A 56 mm square control board needs a floor inside a camera's drive frame, and that floor also ties together the frame's two end plates, which stand 58 mm apart. Taking the tilt axis midway between the plates as datum, each plate offers an M4 screw 30 mm forward and 9 mm up, with 3 mm dowel holes 8 mm either side; the board's centre lies 21 mm forward, its underside 21 mm up, on 8 mm threaded posts with M3 studs, 6 mm long, at the corners of a 48 mm square. An 8 mm shaft runs along the axis with a 32 mm sensor on it from 6 to 13 mm left, seen from the front, and a 14 mm collar on to 18 mm left, another rail begins 13 mm behind the axis with leads rising in front of it, and the place is dry; 200 a year.

The posts put the floor's top 13 mm up, and the shaft's top is 4 mm up. A plate 8 mm thick fits between them with 1 mm to spare over the shaft, and it is thick enough for screws and dowels in its ends. It is 58 mm long and 56 mm wide, which leaves 6 mm behind it for the leads.

The sensor stands higher than the floor, so the middle is cut out and opened to the back. The board can then stay low.

The cut leaves 15 mm of metal at each end where the M4 holes go in 13.1 mm deep. On the left it widens toward the back for the sensor's collar, and leaves a 9.5 mm strip that still holds a post.

Two dowels beside each screw keep the end plates from twisting against each other. I mill it from 6061, which takes the threads directly. In the dry it needs no coating.

CAD program (CadQuery, mm):

```python
"""Deck. The origin is the middle of its underside, 21 mm forward of the brief's datum and 5 mm up; -y is forward, and -x is left as seen from the front."""

import cadquery as cq

PITCH = {2: 0.4, 2.5: 0.45, 3: 0.5, 4: 0.7, 5: 0.8}  # ISO metric coarse
PIN_PRESS = 0.02  # reamed so far under a dowel's size
FRAME_SPAN = 58
FRAME_THREAD = 11
RAIL_DOWEL_D, RAIL_DOWEL_L, RAIL_DOWELS = 3, 10, 16  # diameter, length and spacing: one either side of the screw in each end
DECK_W = 56
DECK_T = 8
DECK_SCREW = (-9, 4)
DECK_WINDOW = (28, 38)
DECK_WINDOW_R = 6
DECK_GAP_AT = (-19.5, 8)  # from this corner on, the window is wider and open to the back, for the tilt sensor
BOARD_HOLES = 48


def tapped(part, m, depth):
    """A blind thread down from the workplane's origin, drilled three pitches deeper."""
    return (
        part.pushPoints([(0, 0)]).hole(m, depth)
        .pushPoints([(0, 0)]).hole(m - PITCH[m], depth + 3 * PITCH[m])
    )


RAIL_PILOT_D, RAIL_PILOT_L = RAIL_DOWEL_D - 0.2, RAIL_DOWEL_L / 2 + 1


def rail_ends(part, y, z):
    """A thread between two dowel holes, in both ends of a frame rail."""
    for side in (-1, 1):
        end = cq.Plane(origin=(side * FRAME_SPAN / 2, y, z), xDir=(0, 1, 0), normal=(side, 0, 0))
        part = (
            tapped(part.copyWorkplane(cq.Workplane(end)), 4, FRAME_THREAD)
            .rarray(RAIL_DOWELS, 1, 2, 1).hole(RAIL_DOWEL_D - PIN_PRESS, RAIL_DOWEL_L / 2)
            .rarray(RAIL_DOWELS, 1, 2, 1).hole(RAIL_PILOT_D, RAIL_PILOT_L)
        )
    return part


window = cq.Workplane("XY").rect(*DECK_WINDOW).extrude(DECK_T).edges("|Z").fillet(DECK_WINDOW_R)
gap = (
    cq.Workplane("XY")
    .moveTo(*DECK_GAP_AT)
    .rect(DECK_WINDOW[0] / 2 - DECK_GAP_AT[0], DECK_W, centered=False)
    .extrude(DECK_T)
    .edges("|Z").fillet(DECK_WINDOW_R)
)

deck = (
    cq.Workplane("XY")
    .rect(FRAME_SPAN, DECK_W)
    .extrude(DECK_T)
    .cut(window)
    .cut(gap)
    .faces(">Z").workplane(origin=(0, 0, DECK_T))
    .rarray(BOARD_HOLES, BOARD_HOLES, 2, 2)
    .hole(3)
)

result = rail_ends(deck, *DECK_SCREW)
```
